A freezer's control panel sits recessed in its sheet-metal header. Design the housing that forms the recess and carries the controls.

Header: 0.91 mm sheet, upright, with an opening 308 x 102 mm, R22. M4 studs stand behind it at (±163, ±30) from the opening's centre.

The panel plane tilts 15 degrees down, its centre 13 mm above the opening's and 23 mm behind the header's face. On it, from that centre:

- display 49 x 19 at (3, 0);
- thermometer bar 5 x 34 at (-35, 2), with a 12 mm bulb at (-35, -16);
- 13 mm square key at (53, 0), and triangular keys at (53, ±14.5), 15 wide and 14 high before their R1 corners, pointing away from it, their bases 10 from its centre;
- key switch, 19 mm with 16 mm flats, at (-125, -6);
- circuit board, its front 13.3 mm behind the plane, screwed at x -65 and 75, y ±20;
- stuck-on foil, 161 x 54, centred at (12.5, 0).

Wiped with ethanol. 3,000 a year.

A tilted recess with openings, posts and a flange in one piece is a moulding job; I choose ABS with 2.2 mm walls.

The key openings and board posts stand square to the tilted panel, so the mould opens in that direction, not square to the header. The recess widens from 284 x 57 mm at its floor to 289 x 83 mm at the mouth, which gives all four walls draft that way.

A flange, 344 x 112 mm, lies behind the header. It is wide at the sides, where four 6.2 mm holes take the studs, and hides the gate. The floor's edge is rounded 1.1 mm inside and 3.3 mm outside, which keeps the wall even. Where the rim round the mouth fills the header's opening, a plain one would be 0.6 + 0.91 + 2.2 = 3.7 mm thick, 1.5 mm more than the walls, and would show sink marks. A groove round its back, 1.5 mm deep, leaves 2.2 mm. It reaches from the recess's wall to 2.2 mm short of the rim's outer edge, so its floor is about 5 mm wide at the top and sides and 6 mm at the bottom. Its outer side leans 20 degrees, which gives 5 degrees of draft along the top; square to the header, it would be undercut there by 0.4 mm. Both edges of its floor are rounded 1.1 mm.

Four posts, 11.1 mm long and about 6 mm thick, put the board 13.3 mm behind the panel's face. Their blind bores take 2.9 mm tapping screws. The key openings are 0.2 mm larger than the keys all round.

The part in FreeCAD (millimetres):

```python
"""Bezel, drawn with the panel plane flat: origin at its centre, x to the right, y up the panel, z out of its face.

HEAD_D, BEZEL_X, BEZEL_Z, PANEL_Y and PANEL_Z are places in the whole freezer; only the steps between opening and panel matter here.
"""

import math

import FreeCAD as App
import Part
from FreeCAD import Vector

T = 0.91
BARREL_D = 19
BARREL_FLAT = 16
HEAD_D = 92
BEZEL_X, BEZEL_Z, BEZEL_W, BEZEL_H, BEZEL_R, RIM, WALL = 169, 1774, 308, 102, 22, 9.5, 2.2
BEZEL_LIP = 5
PANEL_Y, PANEL_Z, PANEL_W, PANEL_H, TILT = -69, 1787, 284, 57, 15
DISPLAY_X, DISPLAY_W, DISPLAY_H, BAR_X, KEYS_X, KEY_PITCH = 3, 49, 19, -35, 53, 14.5
KEY_FLANGE = 1.2
KEY_PLAY = 0.4
TACT_H = 9.5
BOARD_T = 1.6
BOARD_Z = -WALL - KEY_FLANGE - KEY_PLAY - TACT_H - BOARD_T
BOARD_HOLES = [(x, y) for x in (-65, 75) for y in (-20, 20)]
TURNED = App.Rotation(Vector(0, 0, 1), 180)


def both(size):
    return -size, size


RECESS = App.Placement(Vector(BEZEL_X, -HEAD_D, BEZEL_Z), App.Rotation(Vector(1, 0, 0), 90))
PANEL = App.Placement(Vector(BEZEL_X, PANEL_Y, PANEL_Z), App.Rotation(Vector(1, 0, 0), 90 + TILT))
MOUTH = PANEL.inverse() * RECESS

# places on the panel
KEY_SWITCH = Vector(-125, -6, 0)
BUTTONS = [
    App.Placement(Vector(KEYS_X, KEY_PITCH, 0), App.Rotation()),
    App.Placement(Vector(KEYS_X, -KEY_PITCH, 0), TURNED),
    App.Placement(Vector(KEYS_X, 0, 0), App.Rotation()),
]
# places in the mouth, halfway through the flange
STUDS = [Vector(x, y, -T - WALL / 2) for x in both(BEZEL_W / 2 + 9) for y in both(30)]


def turned(*points):
    """A solid of revolution about z through (radius, z)."""
    corners = [Vector(r, 0, z) for r, z in points]
    profile = Part.Face(Part.makePolygon(corners + corners[:1]))
    return profile.revolve(Vector(0, 0, 0), Vector(0, 0, 1), 360)


def rounded(points, radius, grow=0):
    """Wire through counterclockwise corners, rounded by radius, then grown."""
    corners = [Vector(x, y, 0) for x, y in points]
    normals = []
    for a, b in zip(corners, corners[1:] + corners[:1]):
        d = (b - a).normalize()
        normals.append(Vector(d.y, -d.x, 0))
    arcs = []
    for i, corner in enumerate(corners):
        n1, n2 = normals[i - 1], normals[i]
        centre = corner - (n1 + n2) * (radius / (1 + n1.dot(n2)))
        r = radius + grow
        arcs.append((centre + n1 * r, centre + (n1 + n2).normalize() * r, centre + n2 * r))
    edges = []
    for arc, following in zip(arcs, arcs[1:] + arcs[:1]):
        edges.append(Part.Arc(*arc).toShape())
        edges.append(Part.LineSegment(arc[2], following[0]).toShape())
    return Part.Wire(edges)


def rounded_rectangle(w, h, radius, grow=0):
    x, y = w / 2, h / 2
    return rounded([(-x, -y), (x, -y), (x, y), (-x, y)], radius, grow)


def double_d():
    r, y = BARREL_D / 2 + 0.1, BARREL_FLAT / 2 + 0.1
    x = math.sqrt(r**2 - y**2)
    return Part.Face(Part.Wire([
        Part.Arc(Vector(x, -y, 0), Vector(r, 0, 0), Vector(x, y, 0)).toShape(),
        Part.LineSegment(Vector(x, y, 0), Vector(-x, y, 0)).toShape(),
        Part.Arc(Vector(-x, y, 0), Vector(-r, 0, 0), Vector(-x, -y, 0)).toShape(),
        Part.LineSegment(Vector(-x, -y, 0), Vector(x, -y, 0)).toShape(),
    ]))


def button_outline(arrow, grow=0):
    if arrow:
        return Part.Face(rounded([(-7.5, -4.5), (7.5, -4.5), (0, 9.5)], 1, grow))
    return Part.Face(rounded_rectangle(13, 13, 1, grow))


def readouts():
    display = Part.Face(rounded_rectangle(DISPLAY_W, DISPLAY_H, 1))
    display.translate(Vector(DISPLAY_X, 0, 0))
    # the thermometer
    r, bulb = 5 / 2, 6
    top = 34 / 2
    neck = -18 + math.sqrt(bulb**2 - r**2)
    thermometer = Part.Face(Part.Wire([
        Part.LineSegment(Vector(r, neck, 0), Vector(r, top - r, 0)).toShape(),
        Part.Arc(Vector(r, top - r, 0), Vector(0, top, 0), Vector(-r, top - r, 0)).toShape(),
        Part.LineSegment(Vector(-r, top - r, 0), Vector(-r, neck, 0)).toShape(),
        Part.Arc(Vector(-r, neck, 0), Vector(0, -18 - bulb, 0), Vector(r, neck, 0)).toShape(),
    ]))
    thermometer.translate(Vector(BAR_X, 2, 0))
    return [display, thermometer]


def in_mouth(shape, y, z):
    return shape.transformed((MOUTH * App.Placement(Vector(0, y, z), App.Rotation())).toMatrix())


def tapered(w, h, radius, amount, back=0):
    """A rounded plate from the back of the header, or from further back, narrowing along amount."""
    inset = abs(amount) * math.tan(math.radians(TILT + 5))
    start = rounded_rectangle(w, h, radius)
    end = rounded_rectangle(w - 2 * inset, h - 2 * inset, radius - inset)
    return Part.makeLoft([in_mouth(start, 0, -T - back), in_mouth(end, 0, -T - back + amount)], True, True)


def pocket(wall):
    """The bezel's recess, grown by wall."""
    front = 0.6 - 0.95 * wall  # the wall ends inside the rim, just past the groove's floor
    mouth = rounded_rectangle(BEZEL_W - 2 * RIM + 1.8 * wall, BEZEL_H - 2 * RIM + 1.5 * wall, BEZEL_R - RIM + wall)
    floor = rounded_rectangle(PANEL_W + 1.8 * wall, PANEL_H + 1.4 * wall, 3 + wall)
    floor.translate(Vector(0, 0, -wall))
    hollow = Part.makeLoft([in_mouth(mouth, 0.2 * wall, front), floor], True, True)
    edges = [e for e in hollow.Edges if abs(e.CenterOfMass.z + wall) < 0.01]
    return hollow.makeFillet(WALL / 2 + wall, edges)


# flange behind the header
bezel = tapered(BEZEL_W + 36, BEZEL_H + 2 * BEZEL_LIP, 12, -WALL)
bezel = bezel.fuse(tapered(BEZEL_W - 0.4, BEZEL_H - 0.4, BEZEL_R, T + 0.6)).removeSplitter()
# groove round the rim's back: the rim's own shape, set back and in by a wall; the pocket fills its middle
bezel = bezel.cut(tapered(BEZEL_W - 0.4 - 1.4 * WALL, BEZEL_H - 0.4 - 1.4 * WALL, BEZEL_R - 0.7 * WALL, T + 0.6, WALL))
bezel = bezel.fuse(pocket(WALL)).removeSplitter()

# both edges of the groove's floor
root = []
for edge in bezel.Edges:
    p = MOUTH.inverse().multVec(edge.CenterOfMass)
    if abs(p.z + WALL - 0.6) < 0.01:
        root.append(edge)
bezel = bezel.makeFillet(WALL / 2, root)
bezel = bezel.cut(pocket(0)).removeSplitter()

# posts for the board
post = BOARD_Z + BOARD_T + WALL
pillar = turned((1.2, post), (2.9, post), (3.1, 0), (0, 0), (0, -1.2), (1.1, -1.2))
bezel = bezel.fuse([pillar.translated(Vector(x, y, -WALL)) for x, y in BOARD_HOLES]).removeSplitter()

openings = readouts()
for place, arrow in zip(BUTTONS, (True, True, False)):
    openings.append(button_outline(arrow, 0.2).transformed(place.toMatrix()))
openings.append(double_d().translated(KEY_SWITCH))
cutters = [face.translated(Vector(0, 0, -WALL)).extrude(Vector(0, 0, WALL)) for face in openings]
for stud in STUDS:
    cutters.append(Part.makeCylinder(6.2 / 2, 8, MOUTH.multVec(stud) - Vector(0, 0, 8 / 2)))
bezel = bezel.cut(cutters).removeSplitter()

result = bezel
Part.show(result)
```
